- The flat lower spring of an artificial foot, which spreads the load from the ground along the shoe.
- Datum: shank axis, y forward, x across.
- A steel leaf lies on its upper face and ends at y = 140. Two M5 screws at x = ±10, y = 126 join them. The steel is 4.5 mm thick there.
- A rubber heel pad, 36 mm wide and 26 mm long, is bonded on top at y = -36.
- The underside lies on a soft sole, so nothing may stand out below.
- Room: y from -75 to 170, 72 mm wide at the ball and 48 mm at the heel.
- Worst load: 1450 N upward at the toe end, sometimes on one side only, as on uneven ground.
- Damp, with sweat. 4,000 needed yearly.

A flat part with one outline suits water-jet cutting from sheet. A laser would leave fine cracks along the edges of 7075-T6, and a spring breaks from those. The holes are then drilled and countersunk from below, so the screw heads lie flush.

The leaf bends hardest where the steel leaf ends, 24 mm behind the toe end: 1450 N x 24 mm = 35 Nm. At 6.35 mm thick (1/4 inch sheet) and 49 mm of net width the section modulus is 330 mm³, which gives 105 MPa. With all the load on one side it is 211 MPa, well under the yield of 7075-T6, about 500 MPa.

But the leaf bends at every step. With a fatigue strength of about 160 MPa reversed and a tensile strength of 570 MPa, 7075-T6 lastingly bears a load that comes and goes up to 2 / (1/160 + 1/570) = 250 MPa. The 211 MPa on one side stays 39 MPa below that. A 5 mm leaf would not do: its 340 MPa on one side is under the yield, but 90 MPa above what it lastingly bears, and would crack it in time. On the thicker leaf the steel leaf, and the leg with it, stands 1.35 mm higher than on 5 mm sheet. The soft sole holds the leaf's toe in a pocket and its heel under a lip, both with room for only 5.2 mm, so its designer is asked to raise these by 1.35 mm, to 6.55 mm.

A 5 mm slit from the toe back to y = 135.5 lets each half give by itself on uneven ground. It ends round and stops short of the screws. The plan is about 65 mm wide at the ball, for sideways support, and about 36 mm at the waist. The countersinks take 2.85 mm of the thickness and leave 3.5 mm under the heads.

CAD program (FreeCAD, mm):

```python
"""Sole leaf."""

import math
import FreeCAD as App
import Part
from FreeCAD import Vector

SOLE_LEAF = [(-70, 19, 17), (20, 18, 60), (95, 33, 40), (164, 24, 24)]  # y, half width, corner
SOLE_LEAF_THICK, TOE_SLIT = 6.35, (138, 5)  # 1/4 inch sheet: 5 mm would crack in time under steps on one side
LEAF_BOLT = (10, 126)


def rounded(points):
    """A closed wire through corners (x, y, radius)."""
    spots, runs = [Vector(x, y, 0) for x, y, r in points], []
    for k, (p, at) in enumerate(zip(points, spots)):
        a, b = (spots[k - 1] - at).normalize(), (spots[(k + 1) % len(spots)] - at).normalize()
        half = a.getAngle(b) / 2
        runs.append((at + a * (p[2] / math.tan(half)), at + (a + b).normalize() * (p[2] / math.sin(half) - p[2]), at + b * (p[2] / math.tan(half))))
    edges = []
    for k, run in enumerate(runs):
        edges.append(Part.Arc(*run).toShape())
        onward = runs[(k + 1) % len(runs)][0]
        edges.append(Part.LineSegment(run[-1], onward).toShape())
    return Part.Wire(edges)


def both_sides(half):
    return [*half, *((-p[0], *p[1:]) for p in reversed(half))]


def sole_plan():
    return rounded(both_sides([(x, y, r) for y, x, r in SOLE_LEAF]))


def toe_slit():
    y, r = TOE_SLIT[0], TOE_SLIT[1] / 2
    end = Part.Arc(Vector(-r, y, 0), Vector(0, y - r, 0), Vector(r, y, 0)).toShape()
    sides = Part.makePolygon([Vector(r, y, 0), Vector(r, y + 60, 0), Vector(-r, y + 60, 0), Vector(-r, y, 0)])
    return Part.Wire([end, *sides.Edges])


part = Part.Face(sole_plan()).extrude(Vector(0, 0, SOLE_LEAF_THICK))
part = part.cut(Part.Face(toe_slit()).extrude(Vector(0, 0, SOLE_LEAF_THICK)))

# bolt holes, countersunk from below
for side in (-1, 1):
    at = Vector(side * LEAF_BOLT[0], LEAF_BOLT[1], 0)
    part = part.cut(Part.makeCylinder(2.75, SOLE_LEAF_THICK, at))
    part = part.cut(Part.makeCone(5.6, 0, 5.6, at))

result = part
Part.show(result)
```
